A cylinder's rod can't turn, but the fork at its end must. This piece joins the rod to two taper bearings inside the fork. All distances are from the fork's pin, toward the rod.

- The bearings have a 17 mm bore. Their inner rings and spacer fill 46.5 to 75 mm.
- An M17 × 1 slotted nut, 5 mm thick, clamps them from the pin's side over a 1 mm tab washer. The tab needs a slot 4 mm wide and 1.5 mm deep.
- The fork's bore has its floor at 38.5 mm.
- A lip seal for a 24 mm diameter runs at 76.5 to 80.5 mm. The fork ends at 82 mm.
- The rod's end face is at 131 mm. The rod is 32 mm outside, with an M28 × 1.5 thread 35 mm deep.
- Load: 18.5 kN in push and pull.
- A spanner must be able to tighten it into the rod.
- Number a year: 180.

Push goes through a shoulder, but pull passes through the small nut thread, and that decides the material. The relief behind the M17 thread is 15.5 mm in diameter. Less the tab slot it has 186 mm², so 18.5 kN gives 99 MPa, pulsing near a notch. I choose 42CrMo4, turned, with seats and seal track ground.

The bearing next to the shoulder sits tight on 17.02 mm. The one next to the nut slides on 16.99, so the nut can clamp it. The 24 mm collar serves as shoulder and seal track, from 75 to 83.5 mm. Only then does the stud widen to 32 mm, 1.5 mm clear of the fork.

The M28 end has 28 mm of thread and pulls up on the rod's face. Two flats, 27 mm across, are milled into the shank outside the fork. The tip ends at 39.5 mm, 1 mm above the bore's floor.

The model, in CadQuery:

```python
"""Swivel stud."""

import math
import cadquery as cq

SIDES = (-1, 1)
SEAT = 0.02
SET_SEAT = -0.01  # the cone next to a nut slides on its shaft, and is clamped against a spacer
LEAD_IN = 0.5


class B30203:
    """A taper roller bearing to ISO 355: its bore and its width in all."""
    bore = 17
    t = 13.25


class KM3:
    """A slotted nut KM to DIN 981 with its tab washer MB to DIN 5406, whose inner tab lies in a slot of the shaft."""
    thread = 17
    pitch = 1
    tab = 4
    slot = 1.5  # depth in the shaft


RELIEF_W = 3
SWIVEL_CONE = 46.5
SPACER_T = 2
SWIVEL_SHOULDER = SWIVEL_CONE + 2 * B30203.t + SPACER_T
SWIVEL_SEAL = (24, 32, 4)
STUD_SHANK, STUD_END = 83.5, 131
STUD_TIP, STUD_COLLAR = 39.5, SWIVEL_SEAL[0]
STUD_THREAD, STUD_THREAD_L, STUD_FLATS = 28, 31, (27, 100, 116)  # flats for a 27 spanner
ROD_D = 32
ROD_PITCH = 1.5


def bevelled(*corners):
    """An outline (r, z) in which a corner (r, z, c) is chamfered by c."""
    out = []
    for k, (r, z, *c) in enumerate(corners):
        if not c:
            out.append((r, z))
            continue
        for r2, z2, *_ in (corners[k - 1], corners[(k + 1) % len(corners)]):
            f = c[0] / math.hypot(r2 - r, z2 - z)
            out.append((r + (r2 - r) * f, z + (z2 - z) * f))
    return out


def tab_slot(nut, cone, end):
    """The slot for a tab washer on a shaft's +x side, from the face of a bearing out through the end of the thread."""
    return (
        cq.Workplane("YZ", origin=(nut.thread / 2 - nut.slot, 0, (cone + end) / 2))
        .slot2D(abs(end - cone) + nut.tab, nut.tab, 90)
        .extrude(nut.tab)
    )


def stud_outline():
    r, thread, relief, middle = B30203.bore / 2, STUD_THREAD / 2, SWIVEL_CONE + LEAD_IN, SWIVEL_CONE + B30203.t
    loose, tight, root, neck, end = r + SET_SEAT / 2, r + SEAT / 2, r - 0.75 * KM3.pitch, thread - 0.75 * ROD_PITCH, STUD_END + STUD_THREAD_L
    return bevelled((0, STUD_TIP), (r, STUD_TIP, 0.7), (r, relief), (root, relief), (root, relief + 2), (loose, relief + 2), (loose, middle), (tight, middle + SPACER_T), (tight, SWIVEL_SHOULDER),
                    (STUD_COLLAR / 2, SWIVEL_SHOULDER, LEAD_IN), (STUD_COLLAR / 2, STUD_SHANK), (ROD_D / 2, STUD_SHANK, 1), (ROD_D / 2, STUD_END), (neck, STUD_END), (neck, STUD_END + RELIEF_W),
                    (thread, STUD_END + RELIEF_W), (thread, end, 1), (0, end))


across, low, high = STUD_FLATS
flats = (
    cq.Workplane("XY", origin=(0, 0, low))
    .pushPoints([(s * (across + ROD_D) / 2, 0) for s in SIDES])
    .rect(ROD_D, ROD_D)
    .extrude(high - low)
)
stud = (
    cq.Workplane("XZ")
    .polyline(stud_outline())
    .close()
    .revolve(360, (0, 0, 0), (0, 1, 0))
    .cut(flats)
    .cut(tab_slot(KM3, SWIVEL_CONE, STUD_TIP))
)

result = stud
```
